Where an arm enters the drone's hub, spray and wash water must stay out. Design the seal for that gap.

The arm is an octagonal tube, 35 mm across flats with corners of 9 mm radius. It passes through a round 42 mm hole in a plastic shell 1.8 mm thick. The hole is concentric with the tube, but the shell's outer face leans 3 degrees from square to it, with its top further out. The seal is put on the tube first, then travels inward with it and must seat itself from outside. Nothing inside the shell can be reached to fasten it. The tube does not move in service, apart from vibration.

Outside the shell there is free room for 60 mm in diameter and 25 in length. Expect fertiliser, pesticide and sun. Six per aircraft, 1,200 a year.

EPDM stands up to sun and water-based sprays, and its stretch replaces fasteners. The seal is pressed in a two-part mould that parts at the collar's face.

The bore repeats the tube's octagon at 97%, about 34 mm across flats, so it grips all round and cannot turn. A spigot of 42.8 mm enters the 42 mm hole. As moulded it is 0.4 mm too big on each side, and the tube adds to that by stretching the bore 0.5 mm on each side: at the flats, a wall of 4.4 mm is squeezed into a gap of 3.5 mm, by about a fifth. The spigot is 5 mm long, passes right through the 1.8 mm wall, and has a tapered tip to find the hole.

Outside, a 50 mm collar covers the hole's edge by 4 mm all round and stops the seal from being pushed through. Its face is cut at the shell's 3 degrees; a square face would touch on one side only. But the octagon goes onto the tube in eight ways, and only one matches the lean. Upside down, the collar stands off by 5 mm at the bottom and the spigot almost leaves the hole there, so water gets in. So a raised arrow on the collar's outer end, 3 mm long and 0.5 mm high, marks the collar's short side, which goes on top. The collar is 13 mm long, which gives the tube a long grip, and its outer edge is bevelled.

CAD program (build123d, mm):

```python
"""Arm seal. Z points out of the hub along the tube, Y up; its collar lies on the shell's leaning face, which the axis meets at the origin."""

import math
from build123d import *

SOFT_FIT = 0.97  # bores in rubber and foam, as a share of their tubes
SHELL_DRAFT = 3
SEAL_D, SEAL_L, SEAL_SPIGOT = 50, 13, 42.8
TUBE_AF = 35
TUBE_CORNER = 9


def tan(angle):
    return math.tan(math.radians(angle))


CUT = Mode.SUBTRACT


def outline(points, radius=0, plane=Plane.XY):
    area = sum(a[0] * b[1] - b[0] * a[1] for a, b in zip(points, [*points[1:], points[0]]))
    with BuildSketch(plane) as sketch:
        Polygon(*(points if area > 0 else points[::-1]), align=None)
        if radius:
            fillet(sketch.vertices(), radius)
    return sketch.sketch


def turned(points, mode=Mode.ADD):
    """Revolves (radius, z) points about Z."""
    revolve(outline(points, plane=Plane.XZ), Axis.Z, mode=mode)


def octagon(across, radius, plane=Plane.XY):
    with BuildSketch(plane) as sketch:
        RegularPolygon(across / 2, 8, major_radius=False, rotation=22.5)
        fillet(sketch.vertices(), radius)
    return sketch.sketch


with BuildPart() as seal:
    turned([(0, -2), (SEAL_D / 2, -2), (SEAL_D / 2 - 0.3, SEAL_L - 2), (SEAL_D / 2 - 2.3, SEAL_L), (0, SEAL_L)])
    split(bisect_by=Plane((0, 0, 0), z_dir=(0, -tan(SHELL_DRAFT), 1)), keep=Keep.TOP)
    turned([(0, 2), (SEAL_SPIGOT / 2, 2), (SEAL_SPIGOT / 2, -4), (SEAL_SPIGOT / 2 - 1, -5), (0, -5)])
    extrude(outline([(-1.5, 18.5), (1.5, 18.5), (0, 21.5)], plane=Plane.XY.offset(SEAL_L - 1)), 1.5)  # an arrow, raised by 0.5, marks the short side, which goes on top
    extrude(octagon(TUBE_AF * SOFT_FIT, TUBE_CORNER * SOFT_FIT), 20, both=True, mode=CUT)

result = seal.part
```
